Hoses and cables along a tank's flank should be held by clips, but the tank is under vacuum and may not be drilled.

Needed is a small tab that gives a clip an edge to grip:
- It is fixed for good to the outside of a mild steel tank, 267 mm in diameter with a 6.35 mm wall, and stands square to the tank's length.
- The clip takes an edge up to 12 mm thick and needs at least 15 mm of reach from the tank and 35 mm of width.
- The tab may stand out no more than 25 mm, to stay clear of passing hoses.
- Tug on the clip: 200 N in any direction.
- No edge may cut a hose.
- Wet outdoor use.
- Two on each machine, 40 a year.

This is a plain laser-cut tab of 10 mm S235 plate, with no hole and no fold.

Its inner edge is cut to the tank's curve with 0.2 mm to spare, so it sits down along its whole width and needs only a small weld, run all round to keep water out of the gap. Then it is painted with the tank. It is 44 mm wide and stands 18 mm out, enough for the clip. The two outer corners are rounded to 6 mm, for the hoses' sake. That alone isn't enough: the laser leaves the edges along both faces square and sharp, and they could cut a hose. So before the tab is welded on, they are ground round to 2 mm along its three free sides. The clip keeps a flat 40 mm wide that reaches 16 mm from the tank, where it needs 35 and 15.

The worst tug is along the tank, across the plate: 200 N × 18 mm / 719 mm³ = 5 MPa. Strength therefore doesn't set the thickness; 10 mm fits the clip and is easy to weld to a tank.

The model, in CadQuery:

```python
"""Clip stub."""

import cadquery as cq

TANK_D = 267
TANK_R = TANK_D / 2
PLATE, WELD_GAP = 10, 0.2
STUB_SIZE = (44, 18)
EDGE_R = 2  # ground along the free sides before welding, so that no edge cuts a hose


def rod(d, z0, z1):
    return cq.Workplane("XY").workplane(offset=z0).circle(d / 2).extrude(z1 - z0)


def tablet(width, height, corner, z0, z1):
    return (
        cq.Workplane("XY")
        .workplane(offset=z0)
        .rect(width, height)
        .extrude(z1 - z0)
        .edges("|Z")
        .fillet(corner)
    )


def make_clip_stub():
    piece = tablet(2 * STUB_SIZE[1], STUB_SIZE[0], 6, 0, PLATE)
    piece = piece.faces("<Z or >Z").edges().fillet(EDGE_R)  # the tank's curve, cut next, stays square for the weld
    return piece.cut(rod(TANK_D + 2 * WELD_GAP, 0, PLATE).translate((-TANK_R, 0, 0)))


result = make_clip_stub()
```
